- Threaded mouth of a drone's 10 litre spray tank.
- Tank: HDPE, 3 mm wall, with a 50 mm hole in a flat top. The joint is permanent and leakproof.
- Cap: stock vented type with a G2 thread (59.6 mm, 11 threads per inch), whose skirt reaches 16 mm down. It presses a flat gasket, 47 mm inside and 59 mm outside, on the neck's end.
- Basket strainer: hangs in the neck by a rim 50.5 mm across and 1 mm thick; its body is 46 mm. It lifts out for rinsing, and must not spoil the cap's seal.
- Filled from cans; pesticide and fertiliser.
- Yearly need: 100.

To weld to the tank, the neck has to be HDPE too. I turn and thread it from rod, which gives a cleaner G2 thread than a moulded tank wall could, and spin-weld it on. A 50 mm spigot as long as the wall is thick centres it in the hole, and a flange 65.6 mm across and 2.5 mm thick covers the joint.

The neck is 24 mm high, so the cap's 16 mm skirt closes well before it reaches the flange. The 47 mm bore lets the 46 mm basket through.

If the strainer's rim lay on the end face, the gasket would have to seal over its edge. So I sink it in a recess 51 mm across and 1 mm deep. The gasket then seals on the neck itself, on a land about 3.5 mm wide.

The model, in build123d:

```python
"""Filler neck."""

from build123d import *

LEAD_IN = 0.5
TANK_T = 3
NECK_FLANGE = 2.5
NECK_D, NECK_PITCH, NECK_H, NECK_BORE, NECK_SPIGOT = 59.6, 25.4 / 11, 24, 47, 50  # G2 thread for the cap


def chamfered(steps):
    """Corners (radius, place) of a turned outline given as (diameter, place) or (diameter, place, chamfer)."""
    points, out = [Vector(s[0] / 2, s[1]) for s in steps], []
    for k, (p, s) in enumerate(zip(points, steps)):
        out += [p + (q - p).normalized() * s[2] for q in (points[k - 1], points[(k + 1) % len(points)])] if len(s) > 2 else [p]
    return [(p.X, p.Y) for p in out]


def turned(steps, axis=Axis.Z, mode=Mode.ADD):
    with BuildSketch(Plane.XZ) as section:
        with BuildLine():
            Polyline([p if axis == Axis.Z else p[::-1] for p in chamfered(steps)], close=True)
        make_face()
    revolve(section.sketch, axis, mode=mode)


def neck_steps(d, pitch, h, bore, spigot):
    """A threaded neck that is spin-welded to the tank; its flange lies on z = 0."""
    return (bore, -TANK_T), (spigot, -TANK_T, LEAD_IN), (spigot, 0), (d + 6, 0), (d + 6, NECK_FLANGE, LEAD_IN), (d, NECK_FLANGE), (d, h, pitch / 3), (bore, h)


FILLER_NECK = (NECK_D, NECK_PITCH, NECK_H, NECK_BORE, NECK_SPIGOT)
SCREEN_SEAT = 51  # sinks the screen's rim, so that the gasket seals on the neck itself
FILLER_NECK_TURNED = (*neck_steps(*FILLER_NECK)[:-1], (SCREEN_SEAT, NECK_H), (SCREEN_SEAT, NECK_H - 1), (NECK_BORE, NECK_H - 1))
steps = FILLER_NECK_TURNED
axis = Axis.Z

with BuildPart() as part:
    turned(steps, axis)

result = part.part
```
